A steel slug of 25 mm diameter and 92 g trims a pool cleaner, and this piece holds it under the cleaner's plastic tail without a rattle, although the machine jerks ten times a second. From the centre of the slug's flat base, the slug stands 23.4 mm high on its axis with its top mitred at 35°, and the tail's strap, 30 mm wide, passes over it at heights of 33 mm (13 mm toward the head), 27 (1 mm toward the head) and 14.5 (13 mm away from it); a rib 4.4 mm wide hangs 11 mm below the strap and ends 13 mm from the axis, on the head's side. It is fixed for good, works in chlorinated water, and is made 20,000 times a year.

The slug has to be gripped, but a tight bore over its whole length would be hard to press and could split. So only the lowest 2.8 mm grips: the seat is 24.9 mm across, 0.1 under the slug. Above it the bore opens to 25.3 mm and drafts outward.

The cup is injection moulded in ASA and cemented to the tail. Its rim follows the strap's curve with a 0.05 mm gap, so the cement film is thin all the way round. A notch on the head's side takes the end of the rib and sets the cup's direction, which the slug's mitre needs. The outside is under 30 mm across and stays within the strap. The floor is 2 mm thick, with a rounded lower edge and a 2 mm hole that lets the air out as the slug is pressed home.

The model, in build123d:

```python
"""Ballast cup. Cemented under the tail, with a notch for its rib and a drain; z = 0 is the floor. The slug is pressed into the seat above it, so that the beat doesn't shake it."""

import math
from build123d import *

DRAFT = 1
SIDE_DRAFT = 0.6
TAIL_LINE = [(-44, 62), (-62, 62), (-75, 63), (-87, 68.5), (-101, 79.5), (-113, 83), (-125, 77), (-139, 64.5), (-150, 57.6), (-157, 56)]  # the strap's underside
TAIL_Y = 15.1
TAIL_RIB_T = 4.4
TAIL_RIB_H = 11
CUP_X, CUP_Z, CUP_H, CUP_R, CUP_FLOOR = -126, 50, 35, 14.7, 2
TAIL_SLUG_D = 25
CUP_SEAT_H, CUP_GRIP = 2.8, 0.1
CEMENT = 0.05


def tan(degrees):
    return math.tan(math.radians(degrees))


CUP_BORE_R = TAIL_SLUG_D / 2 + 0.15


def cone(plane, r0, r1, height):
    return Solid.make_cylinder(r0, height, plane) if r0 == r1 else Solid.make_cone(r0, r1, height, plane)


def level(z, x=0, y=0):
    return Plane((x, y, z))


def turned(points):
    """A solid of revolution about z, from its half section (radius, height)."""
    with BuildPart(mode=Mode.PRIVATE) as solid:
        with BuildSketch(Plane.XZ):
            with BuildLine():
                Polyline(*points, close=True)
            make_face()
        revolve(axis=Axis.Z)
    return solid.part


def block(*rows):
    """A drafted block through rectangles (z, x0, x1, y0, y1)."""
    return Solid.make_loft([Wire.make_polygon([(x0, y0, z), (x1, y0, z), (x1, y1, z), (x0, y1, z)]) for z, x0, x1, y0, y1 in rows], ruled=True)


def tail_band(low, high, half_width):
    """The tail's line, thickened between two heights above it; it thins toward both sides of y = 0."""
    def outline(y):
        thin = abs(y) * tan(DRAFT)
        under, over = [Edge.make_spline([Vector(x, y, z + rise) for x, z in TAIL_LINE]) for rise in (low + thin, high - thin)]
        return Wire([under, Edge.make_line(under @ 1, over @ 1), over, Edge.make_line(over @ 0, under @ 0)])
    return Solid.make_loft([outline(y) for y in (-half_width, 0, half_width)], ruled=True)


def over_cup():
    """What the tail's strap and rib take off the ballast cup."""
    half = TAIL_RIB_T / 2 + CEMENT
    notch = block(*[(CUP_Z + z, CUP_X, CUP_X + 2 * CUP_R, -y, y) for z, y in ((CUP_H / 2, half - 0.1), (CUP_H + 1, half + 0.25))])
    return Pos(-CUP_X, 0, -CUP_Z) * (tail_band(-CEMENT, CUP_H, 2 * TAIL_Y) + (tail_band(-TAIL_RIB_H - 0.1, CUP_H, TAIL_Y) & notch))


flare, seat_r = CUP_H * tan(SIDE_DRAFT), (TAIL_SLUG_D - CUP_GRIP) / 2
with BuildPart() as cup:
    add(cone(level(-CUP_FLOOR), CUP_R - 0.3, CUP_R - 0.2 + flare, CUP_H + CUP_FLOOR))
    fillet(cup.edges().sort_by(Axis.Z)[0], 2)
    add(turned([(0, 0), (seat_r, 0), (seat_r, CUP_SEAT_H), (CUP_BORE_R, CUP_SEAT_H + 1), (CUP_BORE_R + flare, CUP_H), (0, CUP_H)]), mode=Mode.SUBTRACT)
    add(over_cup(), mode=Mode.SUBTRACT)
    with Locations((TAIL_SLUG_D / 4, 0)):
        Cylinder(1, 2 * CUP_FLOOR, mode=Mode.SUBTRACT)

result = cup.part
```
